- Covers the screws in the middle of a turning wafer chuck, so that no dirt gathers under the wafer.
- Datum: the floor of the chuck's central recess, height 0, on its axis (mm).
- Recess: 36.2 across, 2.5 deep. Four flush M3 screws lie in its floor on a circle of 28.
- The hub under the chuck has a central bore of 10, open at −0.5, with a chamfered mouth. A screw head in it reaches up to −19.5.
- A wafer lies about 1.3 above the chuck's top face, and a robot blade passes over it: nothing may stand proud.
- It must come out from above for service without a tool marking the chuck, and stay in while the chuck turns at 360°/s.
- Cleanroom air, wiped with alcohol.
- Quantity: 300 a year.

Nothing may show on top and no screw may be needed, so the cap is a disc on a plug, held by an O-ring in the hub's bore. It is turned from 6061 bar and hard anodised for wiping.

- The disc is 36 across and 2.5 thick: flush with the chuck, with 0.1 all round.
- The plug is 9.9 across and 7 long, well clear of the screw head below.
- Its groove is 7.6 across and 2 wide. A 7.5 × 1.5 ring then has 1.2 of room in the 10 bore, a squeeze of 20%, which is all that holds the cap.
- The top is dished by 1.3, with a flat floor 28 across. A suction cup grips there and draws the cap out, so no lever touches the chuck. Under the dish 1.2 of metal remains.

The model, in OpenSCAD:

```openscad
// Hub cap, on the z axis. The floor of the chuck's recess, height 0 in the brief, lies at z = 240.5 here.

$fn = 180;

CHUCK_TOP = 243;
DISH_D = 36;
DISH_DEEP = 1.3;
CAP_T = 2.5;
HUB_BORE = 10;
GROOVE_D = 7.6;
GROOVE_W = 2;
GROOVE_Z = 235.5;
PILOT_PLAY = 0.1;
LEAD = 0.3;  // lead-in chamfers

CAP_Z = CHUCK_TOP - CAP_T;
CAP_PLUG_Z = CAP_Z - 7;
PLUG_R = (HUB_BORE - PILOT_PLAY) / 2;
CAP_R = DISH_D / 2;

CAP_OUTSIDE = [
    [PLUG_R - LEAD, CAP_PLUG_Z],
    [PLUG_R, CAP_PLUG_Z + LEAD],
    [PLUG_R, CAP_Z],
    [CAP_R - LEAD, CAP_Z],
    [CAP_R, CAP_Z + LEAD],
    [CAP_R, CHUCK_TOP - LEAD],
    [CAP_R - LEAD, CHUCK_TOP],
];
DISH = [
    [CAP_R - 1, CHUCK_TOP],
    [CAP_R - 4, CHUCK_TOP - DISH_DEEP],
    [0, CHUCK_TOP - DISH_DEEP],
];

// The half section of the cap.
module section() {
    difference() {
        polygon(concat(CAP_OUTSIDE, DISH, [[0, CAP_PLUG_Z]]));
        translate([GROOVE_D / 2, GROOVE_Z])
            square([(HUB_BORE - GROOVE_D) / 2, GROOVE_W]);
    }
}

rotate_extrude() section();
```
